A face seal in a high-purity gas line squeezes a flat metal gasket between two round beads. This part carries one of them. Distances run back from its sealing tip.

- Gasket: 11.9 × 5.6 × 0.7 mm, up to 150 HV, renewed 20 times. The opposite bead's crest is 7.85 mm in diameter.
- A nut, 12.9 mm inside, pulls forward with 11 kN through a flange whose face lies at 4.8 mm. The flange is 3.1 mm thick and bored 9.1 mm, with a 0.3 mm chamfer at the face. The nut must turn freely, run centred when tight, and slide off backwards.
- Helium must be able to reach the gasket's edge inside the nut.
- At 14.5 mm the part joins a 316L pipe end, 7.9 mm outside and 4.6 mm inside, permanently and without a crevice.
- Service: 351 bar, vacuum, 200 °C bakes; bore Ra 0.4 µm.
- Quantity: 4,000 a year.

A bead that must outlast 20 gaskets of 150 HV has to be clearly harder than they are. 316L cannot be quench hardened, so I turn the part from strain-hardened bar at 280 HV. The same grade butt welds to the pipe end, and the 14.5 mm length keeps the weld's heat away from the bead.

The bead has a 0.8 mm radius and stands 0.4 mm proud on a 7.85 mm circle. It is cut with the bore in one chucking, then polished.

The nut pulls on a 12.65 mm collar, 2 mm thick. About 48 mm² bears, at 230 MPa. An 8.9 mm neck centres the nut's hole, and its 0.4 mm fillet sits inside the flange's chamfer. Behind it the shank drops to 7.9 mm, where the nut is loose. The 11.4 mm head leaves 0.75 mm all round for helium.

Electropolishing finishes the bore. Tumbling is barred because it would dent the bead.

CAD program (FreeCAD, mm):

```python
"""Gland. Weld end at z = 0, bead on top."""

import math

import FreeCAD as App
import Part
from FreeCAD import Vector

BORE = 4.6
SHANK_D = 7.9
EDGE = 0.2
BEAD_D, BEAD_H, BEAD_R = 7.85, 0.4, 0.8
BORE_FLARE = 0.4  # opens toward the gasket's bore
HEAD_D, HEAD_L = 11.4, 4.8  # from the tip to the back of the thrust collar
THRUST_D, THRUST_L, THRUST_EDGE = 12.65, 2.0, 0.1
PILOT_D, PILOT_L = 8.9, 2.7  # centres the nut when it is drawn up
PILOT_LEAD, PILOT_FILLET = 0.8, 0.4
GLAND_L = 14.5  # tip to the weld, with 6.2 of plain stub for the weld head's collet


def point(d, z):
    """Point of the half section at a diameter and a height."""
    return Vector(d / 2, 0, z)


def outline(steps):
    """Straight edges through a run of (diameter, z) steps."""
    return Part.makePolygon([point(d, z) for d, z in steps]).Edges


GLAND_SHOULDER, GLAND_FACE = GLAND_L - HEAD_L, GLAND_L - BEAD_H
THRUST_TOP = GLAND_SHOULDER + THRUST_L

# Where the bead's circle meets the face
bead_half = math.sqrt(BEAD_R**2 - (BEAD_R - BEAD_H)**2)
bead_outer = BEAD_D + 2 * bead_half
bead_inner = BEAD_D - 2 * bead_half

GLAND_TAIL = [(BORE, 0), (SHANK_D, 0), (SHANK_D, GLAND_SHOULDER - PILOT_L - PILOT_LEAD),
              (PILOT_D, GLAND_SHOULDER - PILOT_L), (PILOT_D, GLAND_SHOULDER - PILOT_FILLET)]
GLAND_HEAD = [(PILOT_D + 2 * PILOT_FILLET, GLAND_SHOULDER),
              (THRUST_D - 2 * THRUST_EDGE, GLAND_SHOULDER), (THRUST_D, GLAND_SHOULDER + THRUST_EDGE),
              (THRUST_D, THRUST_TOP - EDGE), (THRUST_D - 2 * EDGE, THRUST_TOP),
              (HEAD_D, THRUST_TOP),
              (HEAD_D, GLAND_FACE - EDGE), (HEAD_D - 2 * EDGE, GLAND_FACE),
              (bead_outer, GLAND_FACE)]
GLAND_BORE = [(bead_inner, GLAND_FACE), (BORE + 2 * BORE_FLARE, GLAND_FACE),
              (BORE, GLAND_FACE - BORE_FLARE), (BORE, 0)]

fillet_mid = PILOT_FILLET * (1 - math.sqrt(0.5))
pilot_fillet = Part.Arc(point(*GLAND_TAIL[-1]),
                        point(PILOT_D + 2 * fillet_mid, GLAND_SHOULDER - fillet_mid),
                        point(*GLAND_HEAD[0])).toShape()
bead = Part.Arc(point(bead_outer, GLAND_FACE),
                point(BEAD_D, GLAND_L),
                point(bead_inner, GLAND_FACE)).toShape()

section = Part.Wire(outline(GLAND_TAIL) + [pilot_fillet] + outline(GLAND_HEAD) + [bead] + outline(GLAND_BORE))
gland = Part.Face(section).revolve(Vector(0, 0, 0), Vector(0, 0, 1), 360)

result = gland
Part.show(result)
```
